- The centre of a three-spoke handwheel on a gearbox.
- Datum: the outer face of the gearbox's bearing, which stands still.
- Shaft: 15.8 mm in diameter, ending 38 mm from the datum. It has a pocket 19 mm from the datum, 4.1 mm wide and 2.9 mm deep, for a set screw's point.
- Spokes: three steel tubes, 16 mm in diameter, 120 degrees apart, their centres 44 mm from the datum. They are joined to the hub for good.
- Load: 8.8 N·m of torque in both directions.
- The wheel must come off with a hex key.
- Indoors, handled with gloves; 120 a year.

The spokes are to be welded on, so the hub is mild steel S235, turned from bar.

It is 51 mm long and starts 3 mm from the bearing, so nothing rubs. The spokes need the outer part, from 36 to 52 mm, and the hub ends 2 mm beyond them. The set screw sits 16 mm from the inner end, well away from the weld's heat and from the spokes, so a key reaches it.

The outside diameter of 31.75 mm leaves a wall of 7.9 mm round the 15.88 mm bore. That gives a 1/4-20 screw four full threads, and the screw ends below the surface, where it cannot catch a glove. Its dog point stands in the shaft's pocket and carries the torque: 8.8 N·m puts about 1.4 kN on the 4 mm point, or about 120 MPa.

The outer edges are chamfered 0.5 mm. The wheel is powder coated after welding, with bore and thread masked.

The model, in CadQuery:

```python
"""Handwheel hub. z = 0 is its inner end, 3 mm outside the bearing's face, and z points away from the gearbox."""

import cadquery as cq

IN = 25.4
UNC4_D = IN / 4
HUB_D = 1.25 * IN
WORM_BORE = 5 / 8 * IN
HUB_L = 51
HUB_EDGE = 0.5
HUB_DOG_Z = 16

hub = (
    cq.Workplane("XY")
    .circle(HUB_D / 2)
    .circle(WORM_BORE / 2)
    .extrude(HUB_L)
    .edges("%CIRCLE")
    .edges(cq.selectors.RadiusNthSelector(-1))
    .chamfer(HUB_EDGE)
)

screw_hole = (
    cq.Workplane("YZ", origin=(HUB_D / 2, 0, HUB_DOG_Z))
    .circle(UNC4_D / 2)
    .extrude(-((HUB_D - WORM_BORE) / 2 + 1))
)

result = hub.cut(screw_hole)
```
